Design the stopper for the fuel tank of a model helicopter. The tank's neck is 18 mm outside and bored to 15.6 mm, and the bore opens into the tank 9.2 mm behind the neck's end face. Two rigid brass tubes, 3.5 mm outside with 4.2 mm barbs at their ends, pass through the stopper side by side, 7 mm apart between axes and centred on the neck. One feeds the engine and the other brings in slight exhaust pressure, so everything must seal against methanol fuel and oil while the machine shakes. It should push in and pull out by hand. 400 a year.

Sealing a bored neck and two tubes without clamps calls for a soft piece that is squeezed everywhere, so this is a silicone moulding. The plug is 17.6 mm across for the 15.6 mm bore, a squeeze of 11%. It is 12 mm long, nearly 3 mm more than the neck, so its end swells again inside the tank and holds the plug against the pressure.

The nose tapers to 14.6 mm, which enters the bore freely and starts the squeeze gently. A cap 20 mm across and 2 mm thick stops on the neck's end face and gives the fingers an edge to pull.

The two holes are 3.2 mm for the 3.5 mm tubes and stretch over the barbs. Between them stand 3.8 mm of rubber, and 3.7 mm outside them, so the squeeze is about even round each tube.

The model, in CadQuery:

```python
"""Bung. The tip of its nose, inside the tank, is at z = 0, and the neck's end face lies at z = 12, under the cap."""

import cadquery as cq

SIDES = (1, -1)  # right, left

TANK_WALL = 1.2
NECK_D = 18
NIPPLE_D = 3.5
NIPPLE_Y = 3.5
NECK_BORE_D = NECK_D - 2 * TANK_WALL  # the neck is blown thick, and bored for the bung
BUNG_L, BUNG_CAP, BUNG_SQUEEZE = 12, 2, 2  # it is squeezed by 11%, and swells again behind the neck
BUNG_D = NECK_BORE_D + BUNG_SQUEEZE
BUNG_OUT = [(BUNG_D - 3, 0), (BUNG_D - 0.2, 1.5), (BUNG_D, BUNG_L), (NECK_D + 2, BUNG_L), (NECK_D + 2, BUNG_L + BUNG_CAP)]
BUNG_HOLES = [(0, side * NIPPLE_Y) for side in SIDES]

result = (
    cq.Workplane("XZ")
    .polyline([(0, 0), *[(d / 2, z) for d, z in BUNG_OUT], (0, BUNG_L + BUNG_CAP)])
    .close()
    .revolve(360, (0, 0, 0), (0, 1, 0))
    .faces(">Z")
    .workplane(origin=(0, 0, BUNG_L + BUNG_CAP))
    .pushPoints(BUNG_HOLES)
    .hole(NIPPLE_D - 0.3)
)
```
